The lid of a benchtop centrifuge swings through 90 degrees on one axle, which also threads its two balance springs. Distances are to each side of the lid's centre plane.

- Fixed steel ears fill 115.5 to 118.5 mm and have 8.2 mm holes.
- The lid's rails fill 119 to 120.5 mm and have 8.3 mm holes.
- Between the ears lie coil springs, whose inside shrinks to 9.4 mm as the lid shuts, and spacers with 8.4 mm bores.
- The lid's cover, fitted later, has inner sides at 151.5 mm.
- Someone may push the open lid backward. This loads the axle with 780 N between ear and rail at each side.
- The axle goes in from one side through all these parts. It must not wander in use, and must come out for service.
- The surroundings are indoor air with some condensation.
- Build rate: 4,000 machines a year, one axle each.

The worst load acts where each rail hangs beside its ear. From mid-ear to mid-rail is 2.75 mm, so 780 N bends the 8 mm rod with 780 x 2.75 / (π x 8³ / 32) = 43 MPa. That is far below the yield of stainless 303, about 190 MPa. This steel also resists condensation without a coating that would wear off in the holes, and it turns easily from bar.

At 8 mm the rod has 0.2 mm of play in the ears and 0.3 mm in the rails. It also leaves about 0.7 mm all round inside the wound springs, so they do not bind on it.

Two grooves, 6 mm across the bottom and 0.8 mm wide, take snap-on retaining clips 0.3 mm outside the rails. The rod carries no bending there, so the thinner necks do no harm. With the cover and one clip off, it pulls out sideways.

Both ends taper to 6 mm over 3 mm, which helps the rod find each hole in turn. It is 302 mm long, just short of the cover's sides.

The part in CadQuery (millimetres):

```python
"""Hinge rod."""

import cadquery as cq

RAIL_X = 119
RAIL_T = 1.5
ROD_D = 8
ROD_L = 302
ROD_END, ROD_CLIP_X, ROD_GROOVE = [(3, ROD_L / 2), (ROD_D / 2, ROD_L / 2 - 3)], RAIL_X + RAIL_T + 0.3, (6, 0.8)  # for DIN 6799


def make_ring(outer, bore, length):
    return cq.Workplane("XY").circle(outer / 2).circle(bore / 2).extrude(length)


def on_axis(profile):
    return [(0, profile[0][1]), *profile, (0, profile[-1][1])]


rod = (
    cq.Workplane("XZ")
    .polyline(on_axis(ROD_END + [(r, -z) for r, z in ROD_END[::-1]]))
    .close()
    .revolve(360, (0, 0), (0, 1))
)
for z in (ROD_CLIP_X, -ROD_CLIP_X - ROD_GROOVE[1]):
    rod = rod.cut(make_ring(ROD_D + 2, *ROD_GROOVE).translate((0, 0, z)))

result = rod
```
